- Closes the rear of a servo motor, holds its rear bearing, carries encoder and lead outlet. 6,000 a year.
- Datum: joint face and shaft axis; depths run backward. Seen from the stator, x runs right and y up, and angles run from x toward y.
- Stator: 111.5 mm square, 18.5 mm corner reliefs, 62 H6 bore to centre on. M6 screws on R56.5 at 60° + 90° steps reach 12.4 deep; 3 mm pin at (14, -52.5).
- Bearing 40 x 12 at 5.5 to 17.5; it must slide, with a spring in 1.5 mm behind it. 52 N radial.
- A 10 mm shaft stub passes through; the coil ends, with their board and its studs, reach 12.9 deep.
- Power plug at top centre, 9.85 wide, latch 17.6 deep; mated before the cap goes on.
- Encoder board at 26, M3 on R28 at 0° + 90° steps. Cover at 23.2, M4 on R47.5 at 57° + 90° steps, over a 1.5 mm gasket; its room is 74 across, with a bay 22 wide at the top that reaches 38.5 above the axis.
- Lead outlet on top, 55.75 above the axis, sealed: M3 at x ±13, depth 7; earth M3 at x 11, depth 15.5.
- 95 °C, dust.

Bosses, posts, a bearing tube and a thin shell in one piece, 6,000 times a year, call for die-cast A380 with 3 mm walls. Milling then cuts only what must fit.

The bearing tube's six ribs run on as lands that enter the stator's bore by 2 mm, so spigot and seat can be held true to each other. The seat is 40 G6 and 13.5 mm deep: the bearing slides, and 1.5 mm stays for the spring.

A 14 mm notch at the top is open to the joint face. The cap therefore slides on past the mated plug, and its latch keeps 1.4 mm to lift.

The M6 threads are 14.5 mm deep for screws that reach 12.4. Holes for cover, outlet and earth are blind, so none leads dust past a gasket. Four stops, 1.2 mm high, carry the cover's screws and limit the gasket's squeeze. A 3 mm rim inside them centres the cover.

CAD program (build123d, mm):

```python
"""Rear cap. The solid's z is 0 at the joint face and points forward, to the stator.

STACK_REAR, BACK and the names that end in _Z count from the motor's front flange face, 136 mm ahead of the joint face.
"""

from functools import cache
from math import copysign, cos, radians, sin, tan
from build123d import *

FLANGE_W = 112
STACK_W, ARM_W, RELIEF_R, LIP_R = 111.5, 74.5, 9, 3.5
FRONT_L, STACK_L, REAR_L = 22, 114, 22
TIE_R = 56.5
TIE_ANGLE = 60
TIE_D = 6
TIE_BOSS_R = (6.8, 5.8)
TIE_TAP = 14.5
DOWEL_D = 3
DOWEL = (14, -52.5)
DOWEL_DEPTH = 6
DOWEL_BOSS_R = 2.8
STACK_REAR = -FRONT_L - STACK_L
BACK = STACK_REAR - REAR_L
WALL = 3
STOCK = 0.5
DRAFT_OUT = 1
DRAFT_IN = 2.5
CAST_R = 1
SEAT_WALL, LANDS, LAND_W, LAND_T, SPIGOT_L, LEAD_IN = 3, 6, 5, 3, 2, 0.5
TAP_ROOM = 2
SPOT_FACE_D = 9.525
BORE_D = 62
POLE_ANGLE = 15
REAR_BEARING = (17, 40, 12, 24.4)
REAR_BEARING_Z = BACK + 4.5
STUB_HOLE_D = 14
RETAINER_R = 31
HUB_FACE_R = 28.3
RETAINER_BOSS_R = 3
WAVE_GAP = 1.5
REAR_SEAT_RIM, REAR_SEAT_FLOOR = REAR_BEARING_Z + REAR_BEARING[2] - STACK_REAR, REAR_BEARING_Z - WAVE_GAP - STACK_REAR  # from the rear cap's joint face
SPIGOT_R = BORE_D / 2 - 0.01
SMALL_LEAD_IN = 0.3
REAR_SEAT_D = REAR_BEARING[1] + 0.02
COVER_D = 80
BOSS_R = (2.2, 1.5)
COVER_SCREW_R = 47.5
COVER_SCREW_ANGLE = 57
COVER_SCREW_D = 4
BOSS_W = 28
BOSS_TOP = 43
BOSS_WALL, RIM_H, RIM_T, RIM_PLAY, COVER_BOSS_H, COVER_STOP_D, COVER_TAP, COVER_DRILL = 4.5, 3, 2, 0.3, 5, 7.5, 6.5, 7.7
GASKET_GAP = 1.2
POST_R = 28
POST_D = 7
POST_H = 4
OUTLET_Z = -143
OUTLET_W = 33
OUTLET_SCREW_X = 13
OUTLET_PAD = 50.8
PAD_RIB_R = 3
PAD_RIB_Y = 50.7
OUTLET_TAP = 6.6
OUTLET_DRILL = 7.4
NOTCH_W = 14
NOTCH_FOOT = 45
EARTH_X = 11
EARTH_Z = -151.5
EARTH_TAP = 5.1
EARTH_DRILL = 5.9
OUTLET_Y = STACK_W / 2
M3 = 3
UP = (Align.CENTER, Align.CENTER, Align.MIN)
DOWN = (Align.CENTER, Align.CENTER, Align.MAX)


def polar(r, angle):
    return r * cos(radians(angle)), r * sin(radians(angle))


def ring_of(r, count, start):
    return [polar(r, start + k * 360 / count) for k in range(count)]


def lean(depth, draft):
    return depth * tan(radians(draft))


TIES = ring_of(TIE_R, 4, TIE_ANGLE)
COVER_SCREWS, POSTS = ring_of(COVER_SCREW_R, 4, COVER_SCREW_ANGLE), ring_of(POST_R, 4, 0)
OUTLET_SCREWS = [(0, -OUTLET_SCREW_X), (0, OUTLET_SCREW_X)]
OUTLET_HOLES = [(x, OUTLET_Z) for _, x in OUTLET_SCREWS]


def cross_corners(width, arm, lip, root):
    """The twelve corners of a cross, each with its radius."""
    quarter = [(width / 2, arm / 2, lip), (arm / 2, arm / 2, root), (arm / 2, width / 2, lip)]
    return [(*tuple(Vector(x, y).rotate(Axis.Z, 90 * k))[:2], r) for k in range(4) for x, y, r in quarter]


def rounded(corners):
    """A face through corners (x, y, radius)."""
    with BuildSketch() as outline:
        Polygon(*[c[:2] for c in corners], align=None)
        for x, y, r in corners:
            if r:
                fillet(outline.vertices().sort_by_distance((x, y, 0))[0], r)
    return outline.sketch


def body_corners(grow=0):
    """The body's section, with its four corner reliefs."""
    return cross_corners(STACK_W + 2 * grow, ARM_W + 2 * grow, max(LIP_R + grow, 2), RELIEF_R - grow)


def cover_outline(wall=0, top=BOSS_TOP):
    """The cover's drum with the gland boss, or the room inside it."""
    with BuildSketch() as outline:
        Circle(COVER_D / 2 - wall)
        Rectangle(BOSS_W - 2 * wall, top, align=(Align.CENTER, Align.MIN))
        fillet(outline.vertices().filter_by(lambda v: v.Y > COVER_D / 4), BOSS_R[bool(wall)])
    return outline.sketch


def drafted(sketch, z0, z1, draft, radius=0):
    """The sketch at z0, drawn to z1 and narrowing by the draft, with its far edge rounded."""
    with BuildPart() as solid:
        for face in sketch.faces():
            face = face if face.normal_at().Z * (z1 - z0) > 0 else -face
            extrude(Pos(0, 0, z0) * face, amount=abs(z1 - z0), taper=draft)
        if radius:
            fillet(solid.edges().group_by(Axis.Z)[-1 if z1 > z0 else 0], radius)
    return solid.part


def pin(d, z0, z1, draft=DRAFT_IN, radius=0):
    """A drafted boss or core pin, d across at z0."""
    with BuildSketch() as section:
        Circle(d / 2)
    return drafted(section.sketch, z0, z1, draft, radius)


def turned(profile):
    """A solid of revolution through (radius, z)."""
    with BuildPart() as solid:
        with BuildSketch(Plane.XZ):
            Polygon(*profile, align=None)
        revolve(axis=Axis.Z)
    return solid.part


def drilled(d, z0, z1, chamfer=0):
    """A hole from z0 to z1, with a chamfer at its mouth."""
    way = 1 if z1 > z0 else -1
    mouth = [(d / 2 + chamfer, z0 - way), (d / 2 + chamfer, z0), (d / 2, z0 + way * chamfer)] if chamfer else [(d / 2, z0 - way)]
    return turned([(0, z0 - way), *mouth, (d / 2, z1), (0, z1)])


def tapped(d, pitch, z0, thread, depth, angle=118):
    """A blind hole, tapped for thread and drilled for depth, with a drill of that point angle."""
    way, core = (1 if depth > 0 else -1), (d - pitch) / 2
    return turned([(0, z0 - way), (d / 2, z0 - way), (d / 2, z0 + thread), (core, z0 + thread), (core, z0 + depth), (0, z0 + depth + way * lean(core, 90 - angle / 2))])


def cap_room(tie_boss_r, top=STACK_W, ribs=()):
    """The hollow of an end cap at its joint face. The tie screws' bosses fill one corner of each arm."""
    with BuildSketch() as room:
        add(rounded(body_corners(-WALL)))
        with Locations(*[(x + copysign(tie_boss_r, x), y + copysign(tie_boss_r, y)) for x, y in TIES]):
            RectangleRounded(4 * tie_boss_r, 4 * tie_boss_r, tie_boss_r, mode=Mode.SUBTRACT)
        with Locations(DOWEL):
            Circle(DOWEL_BOSS_R, mode=Mode.SUBTRACT)
        with Locations((0, top)):
            Rectangle(STACK_W, STACK_W, align=(Align.CENTER, Align.MIN), mode=Mode.SUBTRACT)
        for x, _ in ribs:
            with Locations((x, PAD_RIB_Y)):
                Circle(PAD_RIB_R, mode=Mode.SUBTRACT)
        offset(amount=-2)
        offset(amount=2)
    return room.sketch


def widening(sketch, z0, z1, draft=1.5):
    """The sketch at z0, growing by the draft toward its root at z1."""
    with BuildSketch() as root:
        add(sketch)
        offset(amount=lean(abs(z1 - z0), draft))
    return drafted(root.sketch, z1, z0, draft)


def bearing_hub(bearing_d, floor, rim, tip, bosses=()):
    """The tube round a bearing, from the cap's floor to its rim. Six ribs go on to the tip as the lands that enter the stator's bore."""
    with BuildSketch() as section:
        Circle(bearing_d / 2 + SEAT_WALL)
        with PolarLocations(0, LANDS, POLE_ANGLE):
            RectangleRounded(BORE_D / 2 + STOCK, LAND_W, CAST_R, align=(Align.MIN, Align.CENTER))
        for a in bosses:
            with Locations(polar(RETAINER_R / 2, a)):
                SlotCenterToCenter(RETAINER_R, 2 * RETAINER_BOSS_R, rotation=a)
        offset(amount=2)
        offset(amount=-2)
    with BuildPart() as hub:
        add(widening(section.sketch, tip, floor))
        add(pin(BORE_D - 2 * LAND_T, tip, rim), mode=Mode.SUBTRACT)
        for a in bosses:
            with Locations(polar(RETAINER_R, a)):
                add(pin(SPOT_FACE_D - 0.1, tip, rim), mode=Mode.SUBTRACT)
    return hub.part


def faces_at(part, z):
    return part.faces().filter_by(Plane.XY).filter_by(lambda f: abs(f.center().Z - z) < 1e-3)


def root_edges(part, z):
    """The edges where a wall stands on the floor at z."""
    floor = faces_at(part, z).sort_by(SortBy.AREA)[-1]
    return max(floor.inner_wires(), key=lambda wire: wire.length).edges()


def spigot_cut(face, way):
    """What the cutter takes off a cap's joint face and lands; way points into the stack."""
    r, inner, tip = SPIGOT_R, BORE_D / 2 - LAND_T - 2, face + way * SPIGOT_L
    return turned([(r, face), (FLANGE_W, face), (FLANGE_W, tip + way), (inner, tip + way), (inner, tip), (r - LEAD_IN, tip), (r, tip - way * LEAD_IN)])


@cache
def rear_cap_casting():
    """From its joint face at z = 0 backward."""
    floor, rim = -REAR_L + WALL, REAR_SEAT_RIM
    with BuildSketch() as rim_outline:
        add(cover_outline(WALL + RIM_PLAY, BOSS_TOP - BOSS_WALL - RIM_PLAY))
    with BuildSketch() as pad:
        with Locations((0, OUTLET_Y + STOCK + 0.2 - WALL / 2)):
            RectangleRounded(OUTLET_W + 2, WALL, CAST_R)
    with BuildPart() as cap:
        add(drafted(rounded(body_corners()), STOCK, -REAR_L, DRAFT_OUT, CAST_R))
        add(drafted(pad.sketch, STOCK, -REAR_L, DRAFT_OUT))
        # Room for the coil ends and the connection board, and the hub in it
        add(drafted(cap_room(TIE_BOSS_R[1], OUTLET_PAD, OUTLET_HOLES), STOCK, floor, DRAFT_IN, CAST_R), mode=Mode.SUBTRACT)
        add(bearing_hub(REAR_BEARING[1], floor, rim + STOCK, SPIGOT_L + STOCK))
        fillet(root_edges(cap.part, floor), CAST_R)
        add(pin(REAR_BEARING[1] - STOCK, rim + STOCK, floor + STOCK, 2, CAST_R), mode=Mode.SUBTRACT)
        with Locations(*COVER_SCREWS):
            add(pin(2 * COVER_SCREW_D + 1, floor, floor + COVER_BOSS_H, 3, CAST_R))
        with Locations(*TIES):
            add(pin(TIE_D - 1.4, STOCK, -TIE_TAP, 2.5, CAST_R), mode=Mode.SUBTRACT)
        # Rim that centres and clocks the cover, and posts for the encoder board
        add(drafted(rim_outline.sketch, -REAR_L, -REAR_L - RIM_H, 5, 0.5))
        add(pin(COVER_D - 2 * (WALL + RIM_PLAY + RIM_T), -REAR_L - RIM_H, -REAR_L, 6, CAST_R), mode=Mode.SUBTRACT)
        with Locations(*POSTS):
            add(pin(POST_D, -REAR_L, -REAR_L - POST_H - STOCK, 3))
        with Locations(*COVER_SCREWS):
            add(pin(COVER_STOP_D, -REAR_L, -REAR_L - GASKET_GAP, 5))
        fillet([edge for back in faces_at(cap.part, -REAR_L) for wire in back.inner_wires() for edge in wire.edges()], CAST_R / 2)
    return cap.part


floor, rim = REAR_SEAT_FLOOR, REAR_SEAT_RIM
with BuildPart() as cap:
    add(rear_cap_casting())
    # Joint face, spigot, bearing seat and holes
    add(spigot_cut(0, 1), mode=Mode.SUBTRACT)
    with Locations((0, 0, rim)):
        Cylinder(HUB_FACE_R, REAR_L, align=UP, mode=Mode.SUBTRACT)
    add(drilled(REAR_SEAT_D, rim, floor, LEAD_IN), mode=Mode.SUBTRACT)
    add(drilled(STUB_HOLE_D, floor, -REAR_L - 1), mode=Mode.SUBTRACT)
    with Locations(*TIES):
        add(tapped(TIE_D, 1, 0, -TIE_TAP, -TIE_TAP - TAP_ROOM), mode=Mode.SUBTRACT)
    with Locations(DOWEL):
        add(drilled(DOWEL_D, 0, -DOWEL_DEPTH - 1, SMALL_LEAD_IN), mode=Mode.SUBTRACT)
    with Locations(*[(x, y, -REAR_L - POST_H) for x, y in POSTS]):
        Cylinder(POST_D, 1, align=DOWN, mode=Mode.SUBTRACT)
        Cylinder(M3 / 2, POST_H + WALL + 1, align=UP, mode=Mode.SUBTRACT)
    # Flat for the lead outlet. Its notch is open to the joint face, so the cap slides on and off past the mated power plug
    with BuildSketch(Plane.ZX.offset(OUTLET_Y)):
        Rectangle(4 * REAR_L, OUTLET_W + 4)
    extrude(amount=2, mode=Mode.SUBTRACT)
    with Locations((0, NOTCH_FOOT, WALL - REAR_L)):
        Box(NOTCH_W, STACK_W / 2, REAR_L, align=(Align.CENTER, Align.MIN, Align.MIN), mode=Mode.SUBTRACT)
    # The holes for cover, outlet and earth are blind, so that none passes a gasket by
    with Locations(*COVER_SCREWS):
        add(tapped(COVER_SCREW_D, 0.7, -REAR_L - GASKET_GAP, COVER_TAP, COVER_DRILL, 180), mode=Mode.SUBTRACT)
    with Locations(Plane.ZX.offset(OUTLET_Y)), Locations(*[(z - STACK_REAR, x) for x, z in OUTLET_HOLES]):
        add(tapped(M3, 0.5, 0, -OUTLET_TAP, -OUTLET_DRILL, 180), mode=Mode.SUBTRACT)
    with Locations(Plane.ZX.offset(OUTLET_Y)), Locations((EARTH_Z - STACK_REAR, EARTH_X)):
        add(tapped(M3, 0.5, 0, -EARTH_TAP, -EARTH_DRILL, 180), mode=Mode.SUBTRACT)

result = cap.part
```
